We need a bracket that joins two square tubes at a right angle in the frame of a rover's electronics box. The tubes are 25 mm square with 2 mm walls, closed in by their neighbours, so a joint can be reached from outside the tube only. The bracket lies in the inside corner, on one flat of each tube. The tightest place is a 110 mm post with a bracket at both ends on the same face. In the worst case, with the suspension locked and the rover on two wheels, the end of one tube is pushed square to its length with 0.9 kN. The frame has 19 such corners and one frame is built a year, for dry outdoor use.

Nineteen equal corners call for one simple piece, so I saw 20 mm lengths from 50 x 50 x 4 angle in 6061-T6 and drill them in a jig. The 20 mm width stays on the 25 mm flat, and two 50 mm legs fit on a 110 mm post with 10 mm between them.

Each leg has two 4.9 mm holes, 20 and 39 mm from the heel, for 4.8 mm blind rivets, which set from one side. Two in a row stop the leg from turning on its tube.

The 0.9 kN bends the leg between its root and the first rivet. As the tube keeps the leg's end parallel, the moment is 900 × 16 / 2 = 7.2 N m. At the rivet hole 15.1 x 4 mm is left, so the stress is about 180 MPa, against a yield of about 275. A 3 mm leg would reach about 340 MPa and bend.

The part in build123d (millimetres):

```python
"""Corner bracket."""

from functools import cache
from build123d import *

BRACKET, BRACKET_T, BRACKET_W, BRACKET_HOLES = 50, 4, 20, (20, 39)
BIG_RIVET_HOLE = 4.9
X, Y, Z = Vector(1, 0, 0), Vector(0, 1, 0), Vector(0, 0, 1)
UP = (Align.CENTER, Align.CENTER, Align.MIN)


def on(point, z_dir=Z, x_dir=None):
    """A place at point whose z axis runs along z_dir."""
    return Location(Plane(origin=point, x_dir=x_dir, z_dir=z_dir))


def hole(at, along, d, depth, **more):
    """A jig-drilled hole; more gives its tap, reamer or countersink."""
    return {"at": list(at), "along": list(along), "d": d, "depth": depth, **more}


def drill(holes):
    """Cuts holes in the part that is being built; threads are drawn at their major diameter."""
    with BuildPart(mode=Mode.PRIVATE) as tools:
        for h in holes:
            with Locations(on(h["at"], h["along"])):
                Cylinder(h.get("ream", h["d"]) / 2, h["depth"], align=UP)
                if "tap" in h:
                    Cylinder(h["tap"] / 2, h["tap_depth"], align=UP)
                if "countersink" in h:
                    Cone(h["countersink"] / 2, 0, h["countersink"] / 2, align=UP)
    add(tools.part, mode=Mode.SUBTRACT)


BRACKET_DRILLING = [hole(leg * s + face * BRACKET_T, -face, BIG_RIVET_HOLE, 7) for leg, face in ((X, Y), (Y, X)) for s in BRACKET_HOLES]


@cache
def make_corner_bracket():
    with BuildPart() as bracket:
        with BuildSketch():
            Rectangle(BRACKET, BRACKET_T, align=Align.MIN)
            Rectangle(BRACKET_T, BRACKET, align=Align.MIN)
        extrude(amount=BRACKET_W / 2, both=True)
        drill(BRACKET_DRILLING)
    return bracket.part


result = make_corner_bracket()
```
